Small ceramic chips, 5 x 2.5 x 1.2 mm, are poured into a vibrating bowl. One screw in the middle holds the bowl down, and this piece covers it.

- The screw has an M10 socket head, 16 mm across and 10 high, on a washer 20 mm across and 2 thick.
- The washer lies on a flat, 36 mm across, at the top of a cone that sheds chips outward.
- No chip may lodge on the cover, beside it or under it.
- It must come off by hand, without tools, when the bowl is taken off for washing.
- It must stay on while the bowl shakes 108 times a second, at a few g upward.
- 300 a year.

The screw's head is the only thing there to hold on to, so the cap grips it. An O-ring, 16 x 1.5, sits in an 18.4 mm groove inside the bore. Its inside then measures 15.4, and the 16 mm head squeezes the cord by 0.3 all round. That holds a light cap against the shaking, yet a hand can pull it off, provided that air can pass in and out above the head.

For that, a vent hole, 1 mm wide, is drilled on the axis through the 5 mm of metal above the bore. A chip, 1.2 mm at its thinnest, cannot enter it. The ring closes on a smooth head about 4.5 mm before the cap is down, and without the hole the air shut in is then squeezed from about 1.5 to 0.6 cm³. That is 1.5 bar over the 16 mm head, or about 30 N upward, where the shaking of a 35 g cap asks for only 1 or 2 N. It is more than so thin a ring can be trusted to hold, and a cap that creeps up lets chips under it.

The bore is 16.5 wide and 13 deep, which leaves 1 mm above head and washer. A recess 21 wide and 2.5 deep clears the washer, so the cap sits on the cone's flat and not on the screw. Its outside is 36, the same as the flat, and leaves no ledge for a chip. The top is domed by 4 mm so that chips slide off.

It is turned from 6061 aluminium, with all features round one axis, and anodised.

The model, in OpenSCAD:

```openscad
// Cap.

$fn = 96;
eps = 0.01;

CAP_D = 36;
CAP_H = 18;
CAP_DOME = 4;
CAP_BORE = 16.5;
CAP_DEPTH = 13;
CAP_SINK_D = 21;
CAP_SINK = 2.5;
RING_Z = 7;
RING_GROOVE_D = 18.4;
RING_GROOVE_W = 2;
VENT_D = 1; // lets out the air that the ring shuts in

dome_r = (pow(CAP_D / 2, 2) + pow(CAP_DOME, 2)) / (2 * CAP_DOME);
dome_angle = asin(CAP_D / 2 / dome_r);
dome_steps = 24;

module bore() {
    translate([0, 0, -eps])
        cylinder(d = CAP_BORE, h = CAP_DEPTH + eps);
}

module sink() {
    translate([0, 0, -eps])
        cylinder(d = CAP_SINK_D, h = CAP_SINK + eps);
}

module groove() {
    translate([0, 0, RING_Z])
        cylinder(d = RING_GROOVE_D, h = RING_GROOVE_W, center = true);
}

module vent() {
    translate([0, 0, -eps])
        cylinder(d = VENT_D, h = CAP_H + 1 + eps);
}

module cap() {
    difference() {
        rotate_extrude()
            polygon(concat(
                [[0, 0], [CAP_D / 2, 0], [CAP_D / 2, CAP_H - CAP_DOME]],
                [for (i = [1 : dome_steps])
                    let (a = dome_angle * (1 - i / dome_steps))
                    [dome_r * sin(a), CAP_H - dome_r + dome_r * cos(a)]]
            ));
        bore();
        sink();
        groove();
        vent();
    }
}

cap();
```
